Anchor inside a crane's head for two screws that set a roller cage and hold it if its clamp slips. Datum: the mast's axis at the cage's mid-height; x points forward.

- Side plate: 12 mm thick, inner face 210 mm from the axis.
- Screws: two M16, parallel to x, 32 mm in from that face and 32 mm above and below the datum. Their ends reach back to x = 123.5, ±6 as the cage is set.
- Cage: 140 mm high, rear edge at x = 160 ±6.
- A level brace, 12 mm thick, has its underside 82 mm above the datum.
- Mast: 355.6 mm across, must not be touched.
- Load: 24.5 kN forward, shared by the two screws.
- 400 a year, for indoor cranes.

The screws pull 32 mm away from the side plate, so the lug is a short cantilever with 784 N m at its root. I make it 152 mm tall, from the level of the cage's underside up to the brace. At 25 mm thick the root then sees about 50 MPa in S355.

The thickness also holds the threads. With its front face at x = 145, the lug engages 21.5 mm of each screw, and still 15.5 mm when the cage is furthest forward. The cage keeps at least 9 mm of clearance.

The lug stands 55 mm out from the side plate. That leaves 23 mm of steel beyond the screw centres and 18 mm to the mast.

It is laser-cut as a rectangle and welded in. The M16 holes are drilled and tapped afterwards, so that welding cannot pull them out of line.

The part in FreeCAD (millimetres):

```python
"""Tension lug.

The origin lies on the side plate's inner face, at the cage's mid-height.
Here x points outward to that plate, y up, and z through the thickness, along the brief's x.
"""

import FreeCAD as App
import Part
from FreeCAD import Vector

HEAD_W = 444
HEAD_T = 12
INNER_W = HEAD_W - 2 * HEAD_T
CAGE_H = 140
CAGE_THREAD = 16
TENSION_Y, TENSION_ROWS = 178, (-32, 32)
LUG_T = 25
LUG_W = 55
RIB_Z = CAGE_H / 2 + 12

lug = Part.makeBox(LUG_W, RIB_Z + CAGE_H / 2, LUG_T, Vector(-LUG_W, -CAGE_H / 2, 0))
holes = [
    Part.makeCylinder(CAGE_THREAD / 2, LUG_T + 2, Vector(TENSION_Y - INNER_W / 2, row, -1))
    for row in TENSION_ROWS
]

result = lug.cut(holes)
Part.show(result)
```
